- Lets a wire of up to 8.4 mm² be pushed onto a power board of a UPS, and pulled off again for service.
- Wire side: a receptacle for tabs of 9.5 × 1.2 mm to DIN 46244. It comes from above, needs 12 mm of length, and its detent catches 5.5 mm below the tip.
- Board side: 1.6 mm thick, with two plated holes of 2.5 mm, 7.5 mm apart and centred under the tab.
- Current: up to 40 A, on the battery's connections.
- The push of the receptacle must not load the solder.
- 26 in each unit at 4,000 units a year: 104,000.

All that is asked for lies in one plane, so the tab is a flat blank of 1.2 mm brass. At 104,000 a year a compound die pierces and blanks it in one stroke. It is then tumbled and tinned for soldering.

The upper part follows the standard: 9.5 mm wide, 12 mm long, bevelled at the tip, with a 2 mm hole for the detent. Beside that hole 7.5 × 1.2 = 9 mm² remain, so 40 A gives 4.4 A/mm².

Below it a foot, 12 mm wide and 4 mm high, stands on the board. Its shoulders stop the receptacle, and its underside passes the push to the laminate and not to the joints. A straight underside would not: at the legs' roots are radii of 0.6 mm, but at the sheet's faces a leg has only 0.1 mm of play in its hole. The radii would land on the plated rims, hold the foot 0.27 mm off the board and load the joints. So the underside is cut back by 1.3 mm, save for a pad 3 mm wide in the middle, which stands on the laminate between the holes. The radii end 1.3 - 0.6 = 0.7 mm above the board. The legs run bare for those 1.3 mm, which adds only 0.03 W at 40 A.

Two legs, 2 mm wide, go through the holes and stand out 1.5 mm for the solder. They carry 40 / 4.8 mm² = 8.3 A/mm², but only over the board's thickness, where solder fills the hole round them, and over the 1.3 mm that the cut lays bare above it.

The part in FreeCAD (millimetres):

```python
"""Board tab. It stands on the board at z = 0, on the pad of a foot with two legs; the plug's detent catches in the hole."""

import FreeCAD as App
import Part
from FreeCAD import Vector

T = 1.2
BOARD_T = 1.6
LEAD_TRIM = 1.5
TAB = (9.5, 12)
TAB_FOOT = (12, 4)
TAB_LEGS = 7.5

(w, length), (foot_w, foot_h), leg, lead_in = TAB, TAB_FOOT, 2, 1.2
pad, relief = 3, 1.3  # the pad stands between the holes; beside it the foot is cut back, so that the legs' root radii clear the plated rims
top, tip = foot_h + length, -BOARD_T - LEAD_TRIM
half = [(w / 2 - lead_in, top), (w / 2, top - lead_in), (w / 2, foot_h), (foot_w / 2, foot_h), (foot_w / 2, relief),
        ((TAB_LEGS + leg) / 2, relief), ((TAB_LEGS + leg) / 2, tip), ((TAB_LEGS - leg) / 2, tip), ((TAB_LEGS - leg) / 2, relief),
        (pad / 2, relief), (pad / 2, 0)]
outline = [Vector(x, -T / 2, z) for x, z in half + [(-x, z) for x, z in half[::-1]]]

tab = Part.Face(Part.makePolygon(outline + outline[:1])).extrude(Vector(0, T, 0))
tab = tab.makeFillet(T / 2, [e for e in tab.Edges if e.BoundBox.YLength > T / 2])
tab = tab.cut(Part.makeCylinder(2 / 2, 2 * T, Vector(0, -T, top - 5.5), Vector(0, 1, 0)))

result = tab
Part.show(result)
```
